- Locks a folding drone arm open; released by thumb.
- Datum: centre of the joint's butting faces. x runs out along the arm, and y is negative on the lock's side.
- Pivot: a 6 mm pin, 20 mm long, at x = 22, y = -33.5, in a 10 mm lug on the arm. The shut lever rests on this lug's outer edge, at y = -45.5, from x = 1 to 9.
- Catch: a 6 mm pin at x = -10.5, y = -35, whose ends stand 5 mm out on both sides of a 10 mm lug. It can be set by up to 0.8 mm to take up play.
- A 10 mm coil spring at x = 50 pushes the lever outward from y = -27; it is 18.5 mm long when fitted.
- A proximity sensor with 1.5 mm range faces outward at x = -19.5, y = -44.7.
- The arm's collar is 52 mm across.
- Pull at full thrust: 3.1 kN. It must never open under load.
- Wet, dusty. 80,000 a year.

With 3.1 kN on a small hook that must also resist wear, I choose 42CrMo4 hardened to 36 HRC. The shape is a channel with hooks and ramps, which would take much milling, so it is investment-cast, and only the pivot and the hooks' faces need machining. This steel rusts in the wet, so the casting is painted; the machined faces, and the channel's floor where it rests on the arm's lug, stay bare and are oiled.

The channel straddles both lugs, and two cheeks about 4 mm thick hook the catch pin's ends evenly. Both hooks' faces are milled square to the arm, so the pull runs 0.7 to 1.5 mm outside the pivot, depending on how the catch pin is set, and turns the lever shut. A face left as cast would lean by the mould's draft of 0.9 degrees, which leaves only 0.2 mm at the worst setting; it could also lean half a degree wrong, which moves the pull by 0.3 mm and so past the pivot. Paint 0.07 mm thick on the channel's floor, which rests on the lug 13 mm from the pivot, would tilt the lever by 0.3 degrees and move the pull by another 0.2 mm. The casting has 0.3 mm of stock on the hooks' faces, and a 6 mm cutter mills them square within 0.2 degrees, in the same clamping as the pivot, with the floor resting on a block shaped like the lug. Of the 0.7 mm at the worst setting, the milling's error can take 0.1 mm, and a lug that stands 0.1 mm proud with its paint, the most that the arm's designer is asked to allow, 0.25 mm; 0.3 mm is left. The catch pin is set to leave 0.04 mm of play, which square faces need to swing past it. The weakest section is the throat under the catch pin. The pull passes 9.7 mm from that section's centre, which gives about 210 MPa with the direct tension, far below this steel's yield.

Ramps on the hooks let the lever snap shut by itself. The thumb end reaches 66 mm past the pivot, and after 14 degrees its heel meets the arm's collar. The 3 mm back runs on over the sensor with a gap of 0.8 mm. A small peg centres the spring.

CAD program (CadQuery, mm):

```python
"""Lock lever."""

import math
import cadquery as cq

SLEEVE_D = 52
CATCH, LEVER_PIVOT, DOWEL_D, LOCK_LUG_T = (-10.5, -35), (22, -33.5), 6, 10
PIN_L = 20
CATCH_THROW = 0.8
HOOK_STOCK, HOOK_PLAY = 0.3, 0.04  # the hooks' faces are milled square, and need this play to swing past the catch pin
LEVER_BACK, LEVER_END, LEVER_SWING = -45.5, 88, 14
SPRING_X = 50
SENSOR_X = -19.5


def lever_casting():
    """A channel over the arm's lug. Both cheeks hook the catch pin, and their ramps let it snap shut."""
    hook, throat, tip, nose = CATCH[0] - DOWEL_D / 2, CATCH[1] - DOWEL_D / 2 - CATCH_THROW - 0.2, CATCH[1] + 4, SENSOR_X - 4
    swing = math.radians(LEVER_SWING)
    reach, rise = LEVER_END - LEVER_PIVOT[0], -SLEEVE_D / 2 - LEVER_PIVOT[1]
    heel_x = LEVER_PIVOT[0] + reach * math.cos(swing) + rise * math.sin(swing)  # meets the arm's collar when pressed
    heel_y = LEVER_PIVOT[1] - reach * math.sin(swing) + rise * math.cos(swing)
    back = LEVER_BACK - 3

    lever = (
        cq.Workplane("XY")
        .polyline([
            (nose, back), (heel_x + 0.3, back), (heel_x, heel_y), (heel_x - 6, heel_y),
            (30, -28.3), (14, -27.5), (-3, -30),
            (hook + DOWEL_D + 1.5, throat), (hook + 0.06 + HOOK_STOCK, throat),
            (hook - 0.07 + HOOK_STOCK, tip), (hook - 2.5, tip), (hook - 7, tip - 4.5),
            (nose + 0.3, throat - 4),
        ])
        .close()
        .extrude(PIN_L, both=True)
    )
    drafted = cq.Workplane("ZX", origin=(35, back, 0)).rect(PIN_L + 0.6, 140).extrude(-26 - back, taper=1.5)
    channel = (
        cq.Workplane("XZ", origin=(heel_x - 61, -26, 0))
        .placeSketch(cq.Sketch().rect(114, LOCK_LUG_T + 2.2).vertices().fillet(2))
        .extrude(-26 - LEVER_BACK, taper=2)
    )
    spring_post = cq.Workplane("ZX", origin=(SPRING_X, LEVER_BACK, 0)).circle(7 / 2).extrude(3, taper=10)
    return lever.intersect(drafted).cut(channel).union(spring_post)


blank = lever_casting()

# a 6 mm cutter squares both hooks' faces, in the pivot's clamping
hook_cut = (
    cq.Workplane("XY")
    .box(DOWEL_D, 14, 2 * PIN_L)
    .edges("|Z")
    .fillet(2.9)
    .translate((CATCH[0] - HOOK_PLAY, CATCH[1] + 3.2, 0))
)
pivot_hole = cq.Workplane("XY").center(*LEVER_PIVOT).circle((DOWEL_D + 0.1) / 2).extrude(PIN_L, both=True)

result = blank.cut(hook_cut).cut(pivot_hole)
```
